Above the batteries of a patrol robot we need a floor for the electronics, which also carries the camera mast. Sixty a year. Datum: its underside; X from the centre plane, Y rearward from the front axle.

It rests on M5 threads at X ±195, Y 295, 462 and 630, and at X ±97, Y 690 and 798. The mast's 160 mm square foot stands on top at Y 736, with M6 threads 68 either way from its middle. Lid posts of 25 mm stand at X ±222, Y 840.

Four rubber buffers with M8 studs hold the batteries down at X ±155, Y 418 and 537. The battery leads come up at X -50, Y 534, through a 58 × 32 grommet. Ten cased units, the largest 140 × 110 mm, a plug socket and a 146 × 90 circuit board go on top; you place them.

Allow for 35 kg of added load at 3 g. It is dry there, up to 50 °C.

This is a flat carrier with many holes, so it is one laser-cut sheet of 5052-H32, 4 mm thick, bent and tapped. All positions come from one program, and no tool is needed.

It is 432 mm wide and starts at Y 266. Both sides turn up by 24 mm over the top face, which stiffens it lengthwise. A third lip behind the mast is only 360 wide, so it passes between the lid's posts.

Across, the sheet spans about 390 mm between its screws. The added load at 3 g is 1,030 N. Spread over 300 mm of length it gives 1,030 × 390 / 8 = 50 N m on 800 mm³, or 63 MPa; 5052-H32 yields near 190.

The units are screwed into M4 threads cut straight into the sheet, and the board's standoffs into M3. Nobody has to reach under the deck for a nut. The mast's screws come from below, through clearance holes, into its foot.

The part in FreeCAD (millimetres):

```python
"""Deck. Its underside, the datum, lies at Z = 540 here."""

import FreeCAD as App
import Part
from FreeCAD import Vector

MAST_Y = 736
MAST_D = 120
TRAY_ENDS = (266, 659)
DECK_Z, DECK_T, DECK_W, DECK_BACK, DECK_LIP = 540, 4, 432, 820, 26
DECK_SCREWS = [(x, y) for x in (-195, 195) for y in (295, 462, 630)]
MAST_BRACKET_SCREWS = [(x, y) for x in (-97, 97) for y in (690, 798)]
BUFFERS = [(x, y) for x in (-155, 155) for y in (418, 537)]
MAST_BOLTS = 136
MODULES = {"Navigation computer": ((-105, 345), (140, 110, 48)), "Router": ((-140, 470), (66, 66, 25)), "Ethernet switch": ((-45, 470), (66, 66, 25)),
           "Converter": ((50, 470), (60, 66, 30)), "Steering driver": ((142, 470), (56, 60, 22)), "Charger": ((-140, 604), (70, 66, 36)),
           "Safety relay": ((-145, 725), (44, 66, 30)), "Contactor": ((32, 604), (46, 56, 58)), "Traction driver": ((130, 604), (84, 70, 36)),
           "Battery monitor": ((145, 725), (44, 66, 24))}
CONTROLLER_AT = (100, 345)
CONTROLLER_SCREWS = (136, 80)
GROMMET_AT = (-50, 534)
GROMMET = (58, 32)
PLUG = (46, 60, 21)
PLUG_GRIP = 22
PLUG_Y = 553
CLEARANCE = {3: 3.4, 4: 4.5, 5: 5.5, 6: 6.6, 8: 9, 10: 10.5}
SIDES = (-1, 1)


def corners_of(width, height):
    return [(a * width / 2, b * height / 2) for a in SIDES for b in SIDES]


def rounded_below(box, radius, ways):
    """The box with its bottom edges rounded on the sides that face these ways."""
    bounds = box.BoundBox
    edges = [e for e in box.Edges
             if e.CenterOfMass.z < bounds.ZMin + 0.01
             and any((e.CenterOfMass - bounds.Center).dot(way) > 1 for way in ways)]
    return box.makeFillet(radius, edges)


def holes(d, points):
    """Round cuts through the deck's sheet."""
    return [Part.makeCylinder(d / 2, DECK_T + 2, Vector(x, y, DECK_Z - 1)) for x, y in points]


DECK_TOP = DECK_Z + DECK_T
MODULE_EAR = 6
PLUG_L = 2 * PLUG[1] - PLUG_GRIP
SOCKET_SCREWS = [(side * (PLUG[0] / 2 + MODULE_EAR), PLUG_L - PLUG[1] / 2) for side in SIDES]
MODULE_SCREWS = [*[(x, y + side * (size[1] / 2 + MODULE_EAR)) for (x, y), size in MODULES.values() for side in SIDES], *[(GROMMET_AT[0] + x, PLUG_Y + y) for x, y in SOCKET_SCREWS]]
CONTROLLER_POSTS = [(CONTROLLER_AT[0] + x, CONTROLLER_AT[1] + y) for x, y in corners_of(*CONTROLLER_SCREWS)]
DECK_BOLT_HOLES = holes(CLEARANCE[5], DECK_SCREWS + MAST_BRACKET_SCREWS)
DECK_MAST_HOLES = holes(CLEARANCE[6], [(x, MAST_Y + y) for x, y in corners_of(MAST_BOLTS, MAST_BOLTS)])
DECK_HOLES = [*DECK_BOLT_HOLES, *DECK_MAST_HOLES, *holes(4, MODULE_SCREWS), *holes(3, CONTROLLER_POSTS),
              *holes(CLEARANCE[8], BUFFERS)]

BEND = 5  # radius inside the bends
half = (DECK_W - DECK_T) / 2
height = DECK_LIP + DECK_T / 2

# the deck with its two side lips
length = DECK_BACK - TRAY_ENDS[0]
ways = [Vector(-1, 0, 0), Vector(1, 0, 0)]
outside = Part.makeBox(DECK_W, length, height, Vector(-DECK_W / 2, TRAY_ENDS[0], DECK_Z))
inside = Part.makeBox(DECK_W - 2 * DECK_T, length + 2, height, Vector(-DECK_W / 2 + DECK_T, TRAY_ENDS[0] - 1, DECK_TOP))
deck = rounded_below(outside, BEND + DECK_T, ways).cut(rounded_below(inside, BEND, ways))

# the back lip
width = 2 * (half - 34)
front, back = DECK_BACK - 20, DECK_BACK + 9 + DECK_T / 2
ways = [Vector(0, 1, 0)]
outside = Part.makeBox(width, back - front, height, Vector(-width / 2, front, DECK_Z))
inside = Part.makeBox(width + 2, back - DECK_T - front + 1, height, Vector(-width / 2 - 1, front - 1, DECK_TOP))
back_lip = rounded_below(outside, BEND + DECK_T, ways).cut(rounded_below(inside, BEND, ways))
deck = deck.fuse(back_lip).removeSplitter()  # stiffens it behind the mast

grommet = Part.makeBox(GROMMET[0], GROMMET[1], DECK_T + 2,
                       Vector(GROMMET_AT[0] - GROMMET[0] / 2, GROMMET_AT[1] - GROMMET[1] / 2, DECK_Z - 1))
grommet = grommet.makeFillet(8, [e for e in grommet.Edges if e.BoundBox.ZLength > DECK_T])

deck = deck.cut([*holes(MAST_D - 20, [(0, MAST_Y)]), grommet, *DECK_HOLES])

result = deck.removeSplitter()
Part.show(result)
```
